This part joins a drone's tubular arm to its folding hinge. With the 5 mm hinge pin as datum, the bracket is a channel 30 mm wide whose cheeks end 10 mm outboard; its floor lies 14 mm below and is solid from 32 to 17.6 mm inboard. A 4.8 mm lock pin enters from one side, 17 mm inboard and 8 mm up. The pin's two plastic bushes are 7 mm outside, with 11 x 1 mm flanges. The open arm rises 3° from the floor's line and folds 93° down. Its tube starts 15 mm outboard, is turned to 29.75 mm, and has an M3 thread in each side 16 mm from its end. The rotor lifts with 45 N at 248 mm. Two 3.3 mm leads and one of 1.8 mm pass through; 480 a year.

Lift makes 45 x 248 = 11.2 N m, which must reach the bracket without play. A tail 28 mm long therefore lies on the channel's floor when the arm is open. At a lever of about 27 mm it presses with 410 N, and the lock carries no lift, only the arm's weight. I mill it from 6061, as the tube's bore, hinge hole and tail must agree.

The tongue is 27.8 mm wide; with two 1 mm flanges it leaves 0.2 mm in the channel. A 16 mm slot splits it into two 5.9 mm cheeks, and a 15 mm bore leads on into the tube, so the leads pass inside.

The collar, 35 mm across, grips the tube over 41 mm in a 29.8 mm bore. A 1.5 mm slit and two lugs with M2.5 screws below close it. Countersunk holes in both sides take M3 screws into the tube, so it can't turn.

The part in CadQuery (millimetres):

```python
"""Knuckle."""

import math
import cadquery as cq

CLEAR = {2: 2.4, 2.5: 2.9, 3: 3.4, 4: 4.5}
LEAD_IN = 0.5
CORNER_R = 5.1  # inside corners left by a 10 mm cutter
ROOT_FLOOR = 5
PIVOT_R = 180
PIVOT_H = 19
LOCK_R = 163
LOCK_H = 27
LOCK_PIN_D = 5
DIHEDRAL = 3
BUSH_OD = 7
TUBE_FROM = 15
CLAMP_BORE = 29.8
COLLAR_D, COLLAR_FROM, COLLAR_TO = 35, 11, 56
COLLAR_GROOVES, GROOVE_W, GROOVE_D = (19, 40), 1, 34
COLLAR_SCREW_X, COUNTERSINK_D = 31, 6.9
LUG_XS, LUG_L, LUG_W, LUG_LOW, LUG_SCREW_Z, LUG_SEAT_D = (26, 49), 8, 10, -22, -19, 5.2
SLIT, COLLAR_SLIT_TO = 1.5, 18
TONGUE_W, TONGUE_TOP, TONGUE_SLOT, TONGUE_SLOT_TO, TAIL = 27.8, 15, 16, 7, 28
CABLE_BORE = 15


def polar(r, angle, t=0):
    """The point r along a direction and t to the left of it."""
    c, s = math.cos(math.radians(angle)), math.sin(math.radians(angle))
    return (r * c - t * s, r * s + t * c)


def lead_in(d, place, way):
    """The chamfer at the mouth of a bore."""
    return cq.Workplane(
        obj=cq.Solid.makeCone(d / 2 + LEAD_IN, d / 2 - LEAD_IN, 2 * LEAD_IN, cq.Vector(*place), cq.Vector(*way))
    )


def span(width):
    return (-width / 2, width / 2)


def on_knuckle(r, h):
    """A point of the root bracket's side, seen from the open arm."""
    return polar(r - PIVOT_R, -DIHEDRAL, h - PIVOT_H)


LOCK_HOLE = on_knuckle(LOCK_R, LOCK_H)
TONGUE_LOW = on_knuckle(PIVOT_R, ROOT_FLOOR)[1]

tail = on_knuckle(PIVOT_R - TAIL, ROOT_FLOOR)
tongue = [(COLLAR_FROM, TONGUE_LOW), (COLLAR_FROM, TONGUE_TOP), (LOCK_HOLE[0] - 7, TONGUE_TOP), tail, on_knuckle(PIVOT_R, ROOT_FLOOR)]
r = COLLAR_D / 2

collar = cq.Workplane("YZ", origin=(COLLAR_FROM, 0, 0))
lug = collar.center(0, LUG_LOW / 2).rect(LUG_W, -LUG_LOW).extrude(COLLAR_TO - COLLAR_FROM)
knuckle = (
    cq.Workplane("YZ", origin=(COLLAR_FROM, 0, 0))
    .circle(r)
    .extrude(COLLAR_TO - COLLAR_FROM)
    .union(lug)
    .edges(cq.selectors.BoxSelector((COLLAR_FROM, -LUG_W, -r), (COLLAR_TO, LUG_W, -r + 2)))
    .fillet(CORNER_R)
)

# leaves two clamp lugs
edges = [COLLAR_FROM - 5, *(x + e for x in LUG_XS for e in span(LUG_L)), COLLAR_TO + 5]
for a, b in zip(edges[::2], edges[1::2]):
    gap = cq.Workplane("XY").box(b - a, COLLAR_D, 10.4).edges("|Y").fillet(3.1)
    knuckle = knuckle.cut(gap.translate(((a + b) / 2, 0, -r - 5.2)))

for x in COLLAR_GROOVES:
    knuckle = knuckle.cut(
        cq.Workplane("YZ", origin=(x, 0, 0)).circle(COLLAR_D).circle(GROOVE_D / 2).extrude(GROOVE_W)
    )

side = (
    cq.Workplane("XZ")
    .polyline(tongue)
    .close()
    .extrude(TONGUE_W / 2, both=True)
    .edges(cq.selectors.NearestToPointSelector((tongue[2][0], 0, tongue[2][1])))
    .fillet(6)
    .edges(cq.selectors.NearestToPointSelector((tail[0], 0, tail[1])))
    .fillet(1)
)
knuckle = knuckle.union(side).cut(
    cq.Workplane("XY")
    .box(TONGUE_SLOT_TO + 2 * TAIL, TONGUE_SLOT, COLLAR_D)
    .translate(((TONGUE_SLOT_TO - 2 * TAIL) / 2, 0, 0))
)

knuckle = (
    knuckle.cut(cq.Workplane("YZ", origin=(TUBE_FROM, 0, 0)).circle(CLAMP_BORE / 2).extrude(COLLAR_TO))
    .cut(lead_in(CLAMP_BORE, (COLLAR_TO, 0, 0), (-1, 0, 0)))
    .cut(cq.Workplane("YZ").circle(CABLE_BORE / 2).extrude(COLLAR_TO))
    .cut(cq.Workplane("XZ").circle(BUSH_OD / 2).extrude(r, both=True))
)
for s in (1, -1):
    knuckle = knuckle.cut(lead_in(BUSH_OD, (0, s * TONGUE_W / 2, 0), (0, -s, 0)))
knuckle = knuckle.cut(cq.Workplane("XZ").center(*LOCK_HOLE).circle(LOCK_PIN_D / 2).extrude(r, both=True))

knuckle = knuckle.cut(
    cq.Workplane("XY")
    .center(COLLAR_TO, 0)
    .slot2D(2 * (COLLAR_TO - COLLAR_SLIT_TO) + SLIT, SLIT)
    .extrude(LUG_LOW)
)

lugs = [(x, LUG_SCREW_Z) for x in LUG_XS]
for d, depth in ((LUG_SEAT_D, -r), (CLEAR[2.5], LUG_W / 2), (2.5, r)):
    knuckle = knuckle.cut(
        cq.Workplane("XZ", origin=(0, LUG_W / 2, 0)).pushPoints(lugs).circle(d / 2).extrude(depth)
    )

for s in (1, -1):  # countersunk screws keep the tube from turning
    seat = cq.Workplane(cq.Plane((COLLAR_SCREW_X, s * r, 0), (1, 0, 0), (0, s, 0)))
    knuckle = knuckle.copyWorkplane(seat).pushPoints([(0, 0)]).cskHole(CLEAR[3], COUNTERSINK_D, 90, depth=4)

result = knuckle
```
